End wall of a conveyor roller; it joins the tube to the shaft.
- Tube: steel, 74 inside, its wall 3 thick, thinning over the last 90 to 2.5 at each end.
- Shaft: steel, 25, on the same axis.
- Two per roller, each 6 inside the tube's end, permanently fixed to both.
- The driven roller passes 6 N m at most, and the belt pulls across each roller with about 500 N.
- Once both end walls are in, the roller is a closed space.
- Indoors. 600 a year.

Tube and shaft are both steel and the joint is permanent, so I weld, and the disc is S235 too. A laser cuts it from 10 mm plate with no turning.

The outside is 73.8 and the bore 25.2. At these sizes that 0.2 lets the parts slide together without force, and is still small enough to keep the tube near the shaft's axis. But a laser's spread and the taper of its cut in 10 mm plate can use up the 0.2, and the tube's bore varies too. So the first discs of each batch are tried in the tube and on the shaft, and the cutting path is corrected before the rest are cut. The 10 mm thickness gives the bore some length, so the disc sits fairly square on the shaft before it is welded.

An 8 mm hole, 24 from the centre, lies in the solid ring between bore and rim. It lets hot air out; without it, the last weld would have to close over rising pressure.

The model, in OpenSCAD:

```openscad
// Roller disc.

$fn = 96;

ROLLER_D = 80;
ROLLER_WALL = 3;
SHAFT_D = 25;
DISC_T = 10;
eps = 0.01;

module bore(d) {
    translate([0, 0, -eps])
        cylinder(d = d, h = DISC_T + 2 * eps);
}

module roller_disc() {
    difference() {
        cylinder(d = ROLLER_D - 2 * ROLLER_WALL - 0.2, h = DISC_T, $fn = 180);
        bore(SHAFT_D + 0.2);
        translate([24, 0, 0]) bore(8);  // vent
    }
}

roller_disc();
```
